- Moves a hinge arm toward or away from its mounting plate, which shifts the door sideways. It must both push and pull.
- Heights from the cabinet's side: plate deck from 6.8 to 8 mm; the arm's M7 × 0.75 thread from 13.7 to 16.3 mm in mid-position, moving 1 mm either way.
- The deck has a slot 5.5 mm wide, open in front. The part stays in the arm and slides into the slot with it. Under the deck the space is 11.4 mm wide.
- It can be put into the arm from below.
- The fitter turns it from above with a No. 2 cross-recess bit or a flat blade.
- Load: 210 N along its axis.
- Quantity: 3 million a year.

To pull as well as push, the screw has to grip the deck from both sides. Its shoulder stands on top, a 5.3 mm neck runs in the slot, and an 8 mm foot sits below, with 1.25 mm of overlap on each side. The neck is 1.35 mm long, which leaves 0.15 mm of play on the 1.2 mm deck. The foot is 1.4 mm thick, and its upper edge is chamfered to find its way under the deck.

The foot is wider than the thread, so the screw enters the arm from below and cannot be turned out at the top. The threaded body is 8.5 mm high and ends about level with the arm's back. There is no head; a cross recess and a 1 mm slot are sunk in the end.

It is cold headed from C10C, with thread and neck rolled, and nickel plated. With the arm at its highest only about two turns engage, the weak point of this screw.

The model, in CadQuery:

```python
"""Overlay screw. The shoulder stands on z = 0, with groove and foot under it; both are chamfered to find the plate."""

import cadquery as cq

OVERLAY_D = 7
PLATE_T = 1.2
EDGE_R = 0.35
POINT = 0.3  # the chamfer on the shoulder's lower edge
OVERLAY_L, GROOVE_D, GROOVE_PLAY, FOOT_D, FOOT_H, FOOT_LEAD = 8.5, 5.3, 0.15, 8, 1.4, 0.4
DRIVER_SLOT = (1, 1)
RECESS = (4.4, 1, 1.9, [(1.45, 0), (1.25, 1.9), (0, 2.5)])  # takes a No. 2 bit of ISO 4757 to full depth; straight wings


def cross(span, width):
    return cq.Sketch().rect(span, width).rect(width, span).regularPolygon(1.5 * width, 4).clean()


def screw(profile, recess, ticks, slot):
    """Revolved from corners (r, z) that end on top, with a cross recess there, the ticks of type Z and a slot."""
    span, width, depth, cone = recess
    top = profile[-1][1]
    slot_width, slot_depth = slot
    return (
        cq.Workplane("XZ")
        .polyline([*profile, *[(r, top - z) for r, z in cone]])
        .close()
        .revolve(360, (0, 0, 0), (0, 1, 0))
        .faces("<Z")
        .edges()
        .fillet(EDGE_R)
        .faces(">Z")
        .workplane(origin=(0, 0, top))
        .placeSketch(cross(span, width))
        .cutBlind(-depth)
        .faces(">Z")
        .workplane(origin=(0, 0, top))
        .polarArray(span / 2 - 0.3, 45, 360, 4)
        .rect(1.6, 0.2)
        .cutBlind(-ticks)
        .faces(">Z")
        .workplane(origin=(0, 0, top))
        .rect(4 * span, slot_width)
        .cutBlind(-slot_depth)
    )


r, foot, groove = OVERLAY_D / 2, FOOT_D / 2, -PLATE_T - GROOVE_PLAY

result = screw(
    [
        (0, groove - FOOT_H),
        (foot, groove - FOOT_H),
        (foot, groove - FOOT_LEAD),
        (foot - FOOT_LEAD, groove),
        (GROOVE_D / 2, groove),
        (GROOVE_D / 2, 0),
        (r - POINT, 0),
        (r, POINT),
        (r, OVERLAY_L - 0.5),
        (r - 0.5, OVERLAY_L),
    ],
    RECESS,
    0.1,
    DRIVER_SLOT,
)
```
